Customers lead a 25 mm tool hose through a robot's forearm, by way of a 51 mm hole that crosses the casting from cheek to cheek. At the near cheek the hole needs a firm mouth that lengthens the guide and keeps the hose off the painted casting. The cheek is 15 mm thick there, and can be tapped beside the hole. A flat seat is milled 1 mm deep into it, to the mouth's outline with 0.5 mm to spare all round; toward the wrist the seat runs out into a cast recess 7 mm deep, which begins 34 mm from the hole's centre. The hose drags to and fro as the arm moves, in dusty shop air. Plan for 40 a year.

The mouth continues the casting's hole at the same 51 mm, but the screws have 0.3 mm of play each way in their 6.6 mm holes. Both stand 56 mm to one side of the bore, so the collar can turn as well as shift, and a step of up to 0.6 mm can arise. The collar's edge at the joint is therefore broken by 1 mm, so that the hose doesn't catch, and I ask the casting's designer to break the edge of its hole by 1 mm as well. The mouth's outer edge is rounded to a radius of 3 mm: if it were broken by only 0.5 mm, its corners would chafe a hose that drags over them in dust. The wall is 4.1 mm at its thinnest, so that fits, and leaves room to break the top face's outer edge by 0.5 mm too. A collar 20 mm thick gives the hose a longer bearing than a sheet ring would.

I mill it from 6061 plate in two set-ups and anodise it black. On one side it steps down to a foot 10 mm thick, which takes two M6 screws 71 mm apart and 66 mm from the bore's centre, well away from the hose. Their heads are let in by 2 mm. The rest of the foot is plain. Hexagonal pockets in it would serve nothing: with no hole through their floors, a screw would pull a nut straight out of them. The outline is rounded throughout, so an end mill can follow it. Its ear toward the wrist overhangs the casting's recess by 12 mm and carries no load.

The part in build123d (millimetres):

```python
"""Hose collar."""

import math
from dataclasses import dataclass
from build123d import *

LEAD = 0.5  # lead-in chamfer of pilots, seats and shaft ends
UP = (0, 0, 1)


def on(plane, points):
    """Points of a sketch in space; a number stands for the plane at that z."""
    plane = plane if isinstance(plane, Plane) else Plane.XY.offset(plane)
    return [tuple(plane.from_local_coords(p)) for p in points]


def outline(circles, inset=0.0, z=0.0):
    """The face inside a string drawn counter-clockwise round circles (x, y, r); r is negative at a hollow and 0 at a sharp corner."""
    circles = [(Vector(x, y, z), r - inset if r else 0) for x, y, r in circles]
    normals = []
    for (a, ra), (b, rb) in zip(circles, circles[1:] + circles[:1]):
        along, lean = (b - a).normalized(), max(-1, min(1, (ra - rb) / (b - a).length))
        lean = round(lean) if abs(lean) > 1 - 1e-9 else lean
        normals.append(along * lean + Vector(along.Y, -along.X) * math.sqrt(1 - lean * lean))
    edges = []
    for k, (centre, r) in enumerate(circles):
        come, leave = normals[k - 1], normals[k]
        if r:
            turn = math.degrees(math.atan2(come.cross(leave).Z, come.dot(leave))) % math.copysign(360, r)
            edges.append(Edge.make_three_point_arc(centre + come * r, centre + come.rotate(Axis.Z, turn / 2) * r, centre + leave * r))
        following, r_next = circles[(k + 1) % len(circles)]
        if (following + leave * r_next - centre - leave * r).length > 1e-4:
            edges.append(Edge.make_line(centre + leave * r, following + leave * r_next))
    return Face(Wire(edges))


def corners(points):
    """The circles that round a counter-clockwise polygon of (x, y, corner radius)."""
    circles = []
    for k, (x, y, r) in enumerate(points):
        here = Vector(x, y)
        back, ahead = ((Vector(*points[i % len(points)][:2]) - here).normalized() for i in (k - 1, k + 1))
        centre = here + (back + ahead).normalized() * r / math.sqrt((1 - back.dot(ahead)) / 2)
        circles.append((centre.X, centre.Y, math.copysign(r, ahead.cross(back).Z)))
    return circles


def broken(points):
    """A closed profile with each corner (r, z, chamfer) cut off."""
    out = []
    for k, p in enumerate(points):
        here = Vector(p[0], p[1])
        ends = [here + (Vector(*points[i % len(points)][:2]) - here).normalized() * p[2] for i in (k - 1, k + 1)] if len(p) > 2 else [here]
        out += [(v.X, v.Y) for v in ends]
    return out


def half_section(points):
    """The half section of a round piece about z, from its (r, z) corners."""
    return Face(Wire.make_polygon([(r, 0, z) for r, z in broken(points)]))


CLEARANCE = {3: 3.4, 4: 4.5, 5: 5.5, 6: 6.6, 8: 9, 10: 11, 12: 13.5, 16: 18.5}
COUNTERBORE = {4: 8, 5: 9.5, 6: 11, 8: 15, 10: 18, 12: 19}
DRILL_POINT = 0.3  # height of a 118 degree point over its diameter


@dataclass(frozen=True)
class Holes:
    """Like holes in one face. They start at the points, and way points out of the metal."""
    points: list
    way: tuple
    d: float
    depth: float
    through: bool = False
    thread: float = 0
    pitch: float = 0
    thread_depth: float = 0
    reamed: bool = False
    counterbore: tuple = ()
    countersink: float = 0

    def seats(self, rise=0.0):
        """Where the heads of their screws bear."""
        sunk = self.counterbore[1] if self.counterbore else 0
        return [Plane(p, z_dir=self.way).offset(rise - sunk).location for p in self.points]

    def threads(self):
        return [{"male": False, "d": self.thread, "pitch": self.pitch, "from": list(p), "to": list(Vector(p) - Vector(self.way) * self.thread_depth)}
                for p in self.points if self.thread]


def clearing(points, way, size, depth, sunk=0, countersunk=False):
    return Holes(points, way, CLEARANCE[size], depth, True, counterbore=(COUNTERBORE[size], sunk) if sunk else (), countersink=2.24 * size * countersunk)


def drill(*groups):
    """Hole feature: all the holes of the given groups, with drill point, thread (plain), counterbore or countersink."""
    tools = []
    for g in groups:
        r, wall = g.d / 2, []
        if g.counterbore:
            wall += [(g.counterbore[0] / 2, 0), (g.counterbore[0] / 2, -g.counterbore[1])]
        top = wall[-1][1] if wall else 0
        if g.countersink:
            wall += [(g.countersink / 2, 0), (r, r - g.countersink / 2)]
        elif g.thread:
            wall += [(g.thread / 2, top), (g.thread / 2, -g.thread_depth), (r, -g.thread_depth)]
        else:
            wall += [(r, top)]
        wall += [(r, -g.depth), (0, -g.depth - (0 if g.through else DRILL_POINT * g.d))]
        hole = Solid.revolve(half_section([(0, 0), *dict.fromkeys(wall)]), 360, Axis.Z)
        tools += [Plane(p, z_dir=g.way).location * hole for p in g.points]
    add(tools, mode=Mode.SUBTRACT)


def bore_section(radius, mouth, floor, lead):
    """Half section of a seat with its lead-in, from its mouth down or up to its floor."""
    inward = math.copysign(lead[0] / math.tan(math.radians(lead[1])), floor - mouth)
    return [(0, mouth), (radius + lead[0], mouth), (radius, mouth + inward), (radius, floor), (0, floor)]


def bore_seat(radius, mouth, floor, at=(0, 0), lead=(LEAD, 45)):
    """Bored seat along z with its lead-in chamfer."""
    add(Pos(*at) * Solid.revolve(half_section(bore_section(radius, mouth, floor, lead)), 360, Axis.Z), mode=Mode.SUBTRACT)


COLLAR_BORE_R = 25.5
COLLAR_SCREWS = [(-35.5, 56), (35.5, 56)]
COLLAR_FOOT_T, COLLAR_T, COLLAR_STEP = 10, 20, 40
COLLAR_WHOLE = corners([(-40, -12, 5), (0, -38, 28), (36, -9, 3), (46, -7, 6), (46, 6, 6), (35, 9, 3), (28, 40, 3), (45, 47, 8), (45, 65, 9),
                        (-45, 65, 9), (-45, 47, 8), (-31, 40, 3), (-40, 14, 5)])
COLLAR_MOUTH_R, COLLAR_JOINT, COLLAR_EDGE = 3, 1, 0.5  # rounding of the mouth; chamfers of the bore at the casting and round the top face
COLLAR_HOLES = {"screws": clearing(on(COLLAR_FOOT_T, COLLAR_SCREWS), UP, 6, COLLAR_FOOT_T, sunk=2)}


def collar_outline(gap=0.0):
    return outline(COLLAR_WHOLE, -gap)


with BuildPart() as collar:
    extrude(collar_outline(), COLLAR_T)
    chamfer(collar.edges().group_by(Axis.Z)[-1], COLLAR_EDGE)
    with Locations((0, COLLAR_STEP, COLLAR_FOOT_T)):
        Box(120, 60, COLLAR_T, align=(Align.CENTER, Align.MIN, Align.MIN), mode=Mode.SUBTRACT)
    with Locations((0, COLLAR_STEP, COLLAR_T)):  # a bar on edge breaks the step's top edge
        Box(120, COLLAR_EDGE * math.sqrt(2), COLLAR_EDGE * math.sqrt(2), rotation=(45, 0, 0), mode=Mode.SUBTRACT)
    bore_seat(COLLAR_BORE_R, 0, COLLAR_T, lead=(COLLAR_JOINT, 45))
    fillet(collar.edges().group_by(Axis.Z)[-1].sort_by(SortBy.LENGTH)[-1], COLLAR_MOUTH_R)  # the bore's is the longest edge on top
    drill(*COLLAR_HOLES.values())

result = collar.part
```
